The user of a spectrophotometer reads the wavelength from a scale that turns with the knob, one degree for each nanometre from 360 to 650 nm, clockwise as the wavelength rises. The scale sits on a 26 mm hub, centred by a boss 13 mm across and 1 mm high, with a retaining clip directly above the boss. Three M3 pan-head screws at 10 mm radius hold it, one of them in line with the pointer at 450 nm. The fixed pointer ends 52 mm from the axis, 1.5 mm above the hub's face, and its riser stands 62 mm out. A window shows the zone from 39 to 63 mm. Fitters must be able to shift the scale by at least 5 nm each way. The yearly quantity is 1,000.

Lines must be far enough apart to read, so the disc is nearly as large as the pointer's riser allows: 120 mm. At the lines' outer ends, 54 mm from the axis, 2 nm is 1.9 mm.

It is cut by laser from 1 mm aluminium sheet, and the same machine engraves the lines, so scale and holes agree without a second set-up. The thickness matches the boss, which leaves the clip free to bear on it, and keeps the pointer 0.5 mm above the scale.

Lines are 0.2 mm wide and 0.3 mm deep, and need a white filling to stand out from the dark paint. They are 6 mm long every 2 nm, 10 mm every 10 nm and 14 mm every 50 nm. The screw holes are slots, 6 x 3.6 mm, which let the disc turn about 8 degrees each way, or 8 nm. The disc has lines only; figures still have to be added.

CAD program (CadQuery, mm):

```python
"""Dial."""

from math import cos, radians, sin
import cadquery as cq


def radial(r, angle):
    return cq.Vector(r * cos(radians(angle)), r * sin(radians(angle)), 0)


SET_AT = 450
DIAL_D = 120
DIAL_BORE = 13
DIAL_T = 1
DIAL_SCREWS = [radial(10, a) for a in (60, 180, 300)]
TICK_R, TICKS = 54, [(180 + nm - SET_AT, 14 if nm % 50 == 0 else 10 if nm % 10 == 0 else 6) for nm in range(360, 651, 2)]  # angle and length

dial = (
    cq.Workplane("XY")
    .circle(DIAL_D / 2)
    .circle(DIAL_BORE / 2 + 0.1)
    .polarArray(DIAL_SCREWS[0].Length, 60, 360, 3)  # slots, to correct the scale
    .slot2D(6, 3.6, 90)
    .extrude(DIAL_T)
)
for size in sorted({length for _, length in TICKS}):
    ticks = (
        cq.Workplane("XY", origin=(0, 0, DIAL_T))
        .pushPoints([
            cq.Location(cq.Vector(0, 0, 0), cq.Vector(0, 0, 1), angle) * cq.Location(cq.Vector(TICK_R - size / 2, 0, 0))
            for angle, length in TICKS
            if length == size
        ])
        .rect(size, 0.2)
        .extrude(-0.3)
    )
    dial = dial.cut(ticks)

result = dial
```
